- Stands at mid span in a drone's wing panel. It joins two foam cores end to end and carries the aileron's middle hinge.
- Section: Clark Y, 355 mm chord. Datum: leading edge, z up from the flat underside.
- The spar's sleeve, 21.2 mm across, passes at (89, 21).
- Hinge axis at (252, 12.5). A flanged plastic bush, 8 mm outside and 12 over its flange, carries the aileron's 6 mm tube. The flange is 1 mm thick and lies on the rib's outboard face.
- The aileron turns 20 degrees each way. Its nose has a radius of 12.5 and a notch for the rib, 6 wide, that reaches 19.5 behind the axis.
- A 3 mm lower skin passes under the rib from x = 18.75 aft.
- Hinge load: about 14 N in flight.
- 400 a year, painted with the wing.

Foam would wear and crush round a hinge bush, so the middle hinge needs a rib of its own. I cut it from 3 mm birch plywood by laser. That leaves 1.5 mm on each side of the wood in the aileron's notch. Outboard the bush's flange takes 1 mm of it, so the aileron has 0.5 mm there before it runs against the flange.

Ahead of the hinge the outline is the wing section, less 3 mm underneath so that the skin runs through unbroken. At the hinge it ends in a round knuckle of 9.5 mm radius. With an 8.1 mm bore for the bush, about 5 mm of wood remains round it, plenty for 14 N. The knuckle is 3 mm smaller than the aileron's nose, so it stays inside the surface at every angle.

The sleeve's hole is 21.4 mm, for glue. Three windows lighten the web and leave rims of about 5 mm or more.

The top edge rises out of the skin as a low fence, 4 mm proud over the rear part, and ends 6 mm behind the hinge axis.

The part in FreeCAD (millimetres):

```python
"""Wing middle rib. Joins the two cores, rises as a low fence and ends in the knuckle of the middle hinge."""

import math
import FreeCAD as App
import Part
from FreeCAD import Vector

PLY = 3
FOAM_SKIN = 3
PLAY = 0.1  # on each side of a tab, sleeve or insert, for the glue
CLARK_NOSE = (1.5, 3.5, 35)  # radius, height of its centre, and degrees to each side
CLARK_TOP = [(1.25, 5.5), (2.5, 6.5), (5, 7.9), (10, 9.6), (20, 11.3), (30, 11.7), (40, 11.3), (50, 10.4), (60, 9.05), (70, 7.3), (80, 5.25), (90, 3), (100, 0.65)]
CLARK_CHIN = [(1.25, 1.5), (2.8, 0.45), (5, 0)]  # fuller than the true section, to meet the flat lower skin
CHORD = 355
HINGE = 252
NOSE_R = 12.5
SPAR = (89, 21)
WINDOWS = [(22, 71), (107, 178), (188, 226)]
SPAR_D = 20
SLEEVE_PLAY = 0.2
SLEEVE_WALL = 0.5
SLEEVE_D = SPAR_D + SLEEVE_PLAY + 2 * SLEEVE_WALL
RIB_RIM = 7
FENCE_H, FENCE_FROM, FENCE_PAST = 4, 0.15, 6  # the middle rib stands proud toward its hinge
HINGE_HOLE = 8


def sized(rows):
    return [Vector(x * CHORD / 100, 0, z * CHORD / 100) for x, z in rows]


def spline(points, first, last):
    """Smooth cubic through the points, with the given derivatives at its ends, by chord length."""
    n = len(points)
    steps = [(points[i + 1] - points[i]).Length for i in range(n - 1)]
    slopes = [first] + [Vector(0, 0, 0)] * (n - 2) + [last]
    for _ in range(60):
        for i in range(1, n - 1):
            a, b = steps[i - 1], steps[i]
            pull = (points[i] - points[i - 1]) * (3 * b / a) + (points[i + 1] - points[i]) * (3 * a / b)
            slopes[i] = (pull - slopes[i - 1] * b - slopes[i + 1] * a) * (0.5 / (a + b))
    poles, knots = [points[0]], [0.0]
    for i, step in enumerate(steps):
        poles += [points[i] + slopes[i] * (step / 3), points[i + 1] - slopes[i + 1] * (step / 3)]
        knots.append(knots[-1] + step)
    poles.append(points[-1])
    curve = Part.BSplineCurve()
    curve.buildFromPolesMultsKnots(poles, [4] + [2] * (n - 2) + [4], knots, False, 3)
    return curve


def root(f, low, high):
    """Where the rising function f passes zero."""
    for _ in range(60):
        mid = (low + high) / 2
        if f(mid) < 0:
            low = mid
        else:
            high = mid
    return (low + high) / 2


def param_at(curve, x):
    return root(lambda u: curve.value(u).x - x, curve.FirstParameter, curve.LastParameter)


def height(curve, x):
    return curve.value(param_at(curve, x)).z


def hole(d, x, z):
    return Part.makeCylinder(d / 2, 2 * PLY, Vector(x, -PLY, z), Vector(0, 1, 0))


def rib_window(x0, x1):
    z0 = FOAM_SKIN + RIB_RIM - 1
    z1 = round(min(height(top, x0), height(top, x1))) - RIB_RIM + 2
    box = Part.makeBox(x1 - x0, 2 * PLY, z1 - z0, Vector(x0, -PLY, z0))
    return box.makeFillet(4, [e for e in box.Edges if abs(e.CenterOfMass.y) < 0.1])


# airfoil
r, centre_h, angle = CLARK_NOSE
centre = sized([(r, centre_h)])[0]
r = r * CHORD / 100
c, s = math.cos(math.radians(angle)), math.sin(math.radians(angle))
nose_top = centre + Vector(-r * c, 0, r * s)
nose_low = centre + Vector(-r * c, 0, -r * s)
nose = Part.Arc(nose_top, centre + Vector(-r, 0, 0), nose_low)
top = spline([nose_top] + sized(CLARK_TOP), Vector(s, 0, c), Vector(1, 0, -0.24))
chin = spline([nose_low] + sized(CLARK_CHIN), Vector(s, 0, -c), Vector(1, 0, 0))

# fence, from where it leaves the airfoil
start, end = FENCE_FROM * CHORD, HINGE + FENCE_PAST
fence = []
for k in range(6):
    x = start + (end - start) * k / 5
    fence.append(Vector(x, 0, height(top, x) + FENCE_H * min(1.1 * k / 3 - 0.1, 1)))
ridge = Part.BSplineCurve()
ridge.interpolate(fence)
leave = root(lambda x: height(ridge, x) - height(top, x), fence[0].x, fence[1].x)

# outline, with the knuckle around the hinge
skin0 = CLARK_CHIN[-1][0] * CHORD / 100 + 1  # where the lower skin begins
knuckle_r = NOSE_R - FOAM_SKIN
knuckle_low = Vector(HINGE, 0, FOAM_SKIN)
knuckle_end = Vector(end, 0, NOSE_R + math.sqrt(knuckle_r**2 - FENCE_PAST**2))
outline = Part.Wire([
    nose.toShape(),
    chin.toShape(),
    Part.makePolygon([sized(CLARK_CHIN)[-1], Vector(skin0, 0, 0), Vector(skin0, 0, FOAM_SKIN), knuckle_low]),
    Part.Arc(knuckle_low, Vector(HINGE + knuckle_r, 0, NOSE_R), knuckle_end).toShape(),
    Part.LineSegment(knuckle_end, fence[-1]).toShape(),
    ridge.toShape(param_at(ridge, leave), ridge.LastParameter),
    top.toShape(top.FirstParameter, param_at(top, leave)),
])

half = Part.Face(outline).extrude(Vector(0, PLY / 2, 0))
rib = half.fuse(half.mirror(Vector(0, 0, 0), Vector(0, 1, 0))).removeSplitter()

cuts = [rib_window(x0, x1) for x0, x1 in WINDOWS]
cuts.append(hole(SLEEVE_D + 2 * PLAY, *SPAR))
cuts.append(hole(HINGE_HOLE + PLAY, HINGE, NOSE_R))

result = rib.cut(cuts)
Part.show(result)
```
